Close the underside of a drone's canopy at the tail, and guide the battery's lock on its way in. Measure aft from the aircraft's centre and up from the top face of the 1.5 mm lower frame plate. The canopy's rim lies 19.4 mm up; its half width is 69 mm at 180 aft, 61 at 203 and 51 at 264, where it ends in 7 mm corners. Ahead of 194 aft this rim is cut away to leave an eave over each rear arm, and the canopy's side is open there. The plate ends at 200 aft, 88 mm wide, with M3 holes 191 aft and 22 mm to each side. The battery slides in from behind, below the plate. A 5.9 mm spring pin on its centre line stands up to 1.5 mm above the plate's top face, and must be pressed down to the plate's underside before it reaches the plate, against about 4 N. Rain gets in and must get out. We need 100 a year.

At 100 a year a printed part beats a mould, and powder printing in PA12 forms the tray and the ramp in one piece. It is painted. The outline follows the canopy's rim and stops 1.2 mm below it. Walls and floor are 1.5 mm. The floor thickens to 3 mm over the first 32 mm, where the two screws clamp it to the plate.

A 10 mm wide keel carries on behind the plate, flush with its underside, so the pin passes from one to the other without a step. Over the last 24 mm the keel rises 4.2 mm. Its mouth is therefore 1.2 mm above the free pin's tip, and pushing the battery in presses the pin down. A roof, 1.5 mm thick at the mouth, closes the ramp from above. Two 4 mm holes near the tail let water out.

CAD program (CadQuery, mm):

```python
"""Tail cover; y runs aft from the aircraft's centre, and z = 0 is the plane of the arm tubes, 19 mm above the lower plate's top face."""

import math
import cadquery as cq

ARMS = {"right": (0, 93, 1), "rear right": (60, -28, -1), "rear left": (120, 29, 1),
        "left": (180, 94, -1), "front left": (240, -27, 1), "front right": (300, 24, -1)}
M3_HOLE = 3.4
FRAME_HALF, PLATE_T = 19, 1.5
KEEL = -FRAME_HALF - PLATE_T


def on_arm(along, across):
    """The plan point on the rear right arm's line, moved across it toward the side arm."""
    a = math.radians(ARMS["rear right"][0])
    return along * math.cos(a) + across * math.sin(a), along * math.sin(a) - across * math.cos(a)


def both_sides(half):
    """A whole outline from its right half, which runs from nose to tail."""
    return half + [(-x, y) for x, y in reversed(half)]


TAIL_PLATE = (44, 200)
SHELL_SEAM = 0.4  # each rim stands this far from the plane of the tubes
TAIL_Y, SHOULDER_HALF = 264, 28.5
SHELL_PLAN = [on_arm(182, SHOULDER_HALF), (67, 168), (51, TAIL_Y)]  # from the rear arms aft
TAIL_START, TAIL_WALL, TAIL_PAD, TAIL_SCREWS = 180, 1.5, (32, 3), [(-22, 191), (22, 191)]
RAMP_W, RAMP_L, RAMP_RISE = 10, 24, 4.2  # leads the battery's lock pin down, and on along a rib of the lower plate

corners = both_sides(SHELL_PLAN)
outer = (
    cq.Sketch()
    .polygon([*corners, corners[0]])
    .vertices(">>Y[1]").fillet(70)
    .reset()
    .vertices(">Y").fillet(7)
    .reset()
)

height = FRAME_HALF - SHELL_SEAM - 0.4
block = cq.Workplane("XY", origin=(0, 0, -FRAME_HALF)).placeSketch(outer).extrude(height)
tail = cq.Workplane("XY", origin=(0, TAIL_START, -FRAME_HALF)).box(300, 100, FRAME_HALF, centered=(True, False, False))
part = (
    block.faces(">Z").wires().toPending()
    .offset2D(-TAIL_WALL)
    .cutBlind(TAIL_WALL - height)
    .intersect(tail)
)

# the floor is thicker where it is bolted
pad = cq.Workplane("XY", origin=(0, TAIL_START, -FRAME_HALF)).box(200, *TAIL_PAD, centered=(True, False, False))
part = part.union(block.intersect(pad))

keel_start, ramp_start = TAIL_PLATE[1] + 0.4, TAIL_Y - RAMP_L
keel = (  # keel, flush with the lower plate
    cq.Workplane("YZ")
    .polyline([(keel_start, KEEL), (TAIL_Y, KEEL), (TAIL_Y, -FRAME_HALF), (keel_start, -FRAME_HALF)]).close()
    .extrude(RAMP_W / 2, both=True)
)
roof = (  # roof of the ramp
    cq.Workplane("YZ")
    .polyline([(ramp_start, -FRAME_HALF), (TAIL_Y, -FRAME_HALF),
               (TAIL_Y, KEEL + RAMP_RISE + TAIL_WALL), (ramp_start, TAIL_WALL - FRAME_HALF)]).close()
    .extrude(RAMP_W / 2 + TAIL_WALL, both=True)
)
ramp = (
    cq.Workplane("YZ")
    .polyline([(ramp_start, KEEL), (TAIL_Y, KEEL), (TAIL_Y, KEEL + RAMP_RISE)]).close()
    .extrude(RAMP_W / 2, both=True)
)
part = part.union(keel).union(roof).cut(ramp)

screws = cq.Workplane("XY").pushPoints(TAIL_SCREWS).circle(M3_HOLE / 2).extrude(-FRAME_HALF)
drains = cq.Workplane("XY").pushPoints([(s * 20, TAIL_Y - 10) for s in (-1, 1)]).circle(4 / 2).extrude(-FRAME_HALF)

result = part.cut(screws).cut(drains)
```
